A robot's carbon rod needs an end that carries its swing bearings; 480 a year.

- Datum: middle of the eye, z along the rod, x along the swing axis.
- Rod tube: 18 outside, 16 bore, starting at z = 40.25; 0.25 mm of glue before it keeps the fibre off the metal.
- Bearings: a matched pair, 6 x 13 x 5 each with a 15 x 1.1 flange, back to back and 10 mm wide together. The first seats by its flange, the second against the first.
- Fork: the eye works in an 11 mm slot. On the lug's side a screw head stands 8.5 mm from the swing axis with the rod straight. Behind it lie a disc 24 mm across, from 14.5 to 17.5 mm, and the lug's face at 19.5 mm, which ends in a round edge 14 mm from the disc's axis.
- The rod swings 50° each way.
- A rod fitted the wrong way round must not go in.
- Peak load 530 N, push and pull.

Swinging 50° toward the lug is what shapes this part. A straight neck would hit the fork's disc, so I scoop the neck on that side to just past the rod's axis. That leaves 7.5 by 8.5 mm, about 4.7 mm off the line of pull. Pull and bending together give 530/64 + 530 · 4.7/90 = 36 MPa, which 7075-T6 carries with ease.

The eye is 7.5 mm thick, so the second bearing's flange stays clear of it. Its rim lies 0.75 mm off centre: it reaches 7.5 mm toward the screw head and 9 mm the other way. Fitted right it clears by 1 mm; turned round it stands on the head and the pin won't go in.

A spigot of 15.6 mm, 30 long and bored to 12, is bonded into the tube. It is turned first. The eye is bored while its wall is still thick, because the finished wall is only 1 mm at its thinnest. That wall is the weak spot, so each bonded rod is proved at 800 N, one and a half times its peak.

CAD program (CadQuery, mm):

```python
"""Rod end."""

from math import sqrt
import cadquery as cq

LEAD = 0.5  # lead-in of bores and spigots
BOND = 0.4
SWING_BEARING = (6, 13, 5)
ROD_D, ROD_BORE, ROD_END_L = 18, 16, 40
EYE_T, NECK_L, NECK_FILLET = 7.5, 34, 4
EYE_BORE, EYE_LEAD = SWING_BEARING[1] - 0.01, 0.3  # fit M6: a light press, which adds little to the preload
EYE_OFF = 0.75  # the rim lies off centre: a rod turned the wrong way round stands on the fork's screw and can't be pinned
SCOOP_Y, SCOOP_R, SCOOP_END, SCOOP_OUT = 0.5, 7, 20, 39
ROD_SPIGOT_L, ROD_SPIGOT_BORE = 30, 12
FAR = 400


def eye_outline():
    """Seen along the pin: the neck is scooped on the side of the lug, so that the rod swings 50 degrees."""
    r, rim = ROD_D / 2, ROD_D / 2 - EYE_OFF
    across = SCOOP_Y - SCOOP_R - EYE_OFF
    centre_z = sqrt((rim + SCOOP_R) ** 2 - across**2)
    share = rim / (rim + SCOOP_R)
    meet = (EYE_OFF + across * share, centre_z * share)
    return (
        cq.Workplane("YZ")
        .moveTo(*meet)
        .threePointArc((EYE_OFF, -rim), (r, 0))
        .lineTo(r + 1, 0)
        .lineTo(r + 1, FAR)
        .lineTo(-r - 1, FAR)
        .lineTo(-r - 1, SCOOP_OUT + 1)
        .lineTo(SCOOP_Y, SCOOP_END)
        .lineTo(SCOOP_Y, centre_z)
        .tangentArcPoint(meet, relative=False)
        .close()
    )


eye = (
    eye_outline()
    .extrude(ROD_D, both=True)
    .edges(cq.selectors.NearestToPointSelector((0, SCOOP_Y, SCOOP_END)))
    .fillet(SCOOP_R)
)
end = cq.Workplane("XY", origin=(0, 0, -ROD_D)).circle(ROD_D / 2).extrude(ROD_END_L + ROD_D).intersect(eye)

beside = (
    cq.Workplane("XY")
    .box(ROD_D, 2 * ROD_D, FAR)
    .edges("|Y")
    .fillet(NECK_FILLET)
    .translate((0, 0, NECK_L - FAR / 2))
)
for s in (1, -1):
    end = end.cut(beside.translate((s * (EYE_T / 2 + ROD_D / 2), 0, 0)))

spigot = (
    cq.Workplane("XY", origin=(0, 0, ROD_END_L))
    .circle((ROD_BORE - BOND) / 2)
    .extrude(ROD_SPIGOT_L)
    .faces(">Z")
    .edges()
    .chamfer(LEAD)
    .cut(cq.Workplane("XY", origin=(0, 0, ROD_END_L)).circle(ROD_SPIGOT_BORE / 2).extrude(ROD_SPIGOT_L))
)
end = end.union(spigot)

# A bore with its lead-in.
end = (
    end.cut(cq.Workplane("YZ").circle(EYE_BORE / 2).extrude(EYE_T, both=True))
    .edges("%CIRCLE")
    .filter(lambda e: abs(e.radius() - EYE_BORE / 2) < 0.001)
    .chamfer(EYE_LEAD)
)

result = end
```
